A surgeon's armrest stands on a single lifting column behind it. This cross-member joins the column to the armrest's two side tubes. Datum: the column's axis, with y rearward.

- Column top: 102 mm wide and 78 mm deep, with four M8 threads at x = ±38, y = ±26 mm.
- Side tubes: 30 mm wide, centred at x = ±427 mm. They lie on the member's top and run forward from y = 0. They are joined permanently.
- A moving panel passes behind at y = 58 mm.
- Load: 500 N down on the arm pad, up to 1,108 mm in front of the column. The pad should sag as little as practical.
- Indoor use; 20 a year.

The load sits far in front, so the member is twisted more than bent: 500 × 1.108 = 554 N m, shared by two halves. Stiffness in twist sets the thickness.

A 100 × 20 mm steel plate lets the pad's front drop about 6 mm: 277,000 × 361 / (80,000 × 233,000) rad × 1,108 mm. A 12 mm plate would give about 26 mm. With all the load on one side, shear stress is still only 48 MPa.

A closed tube would be stiffer, but flat plate takes the column's screws directly and is laser-cut in S235. Only its four 9 mm holes are drilled, because they are too narrow to laser-cut reliably through 20 mm. It is 898 mm long, so it passes under both tubes with room for welds. Its rear edge at 50 mm clears the moving panel by 8 mm.

The part in CadQuery (millimetres):

```python
"""Rest beam. ."""

import cadquery as cq

LIFT_BOLTS = [(x, y) for x in (-38, 38) for y in (-26, 26)]
REST_X = 427

REST_BEAM_T = 20

plate = (
    cq.Workplane("XY")
    .rect(2 * (REST_X + 22), 100)
    .extrude(REST_BEAM_T)
    .edges("|Z")
    .fillet(8)
    .cut(cq.Workplane("XY").pushPoints(LIFT_BOLTS).circle(9 / 2).extrude(REST_BEAM_T))
)

result = plate
```
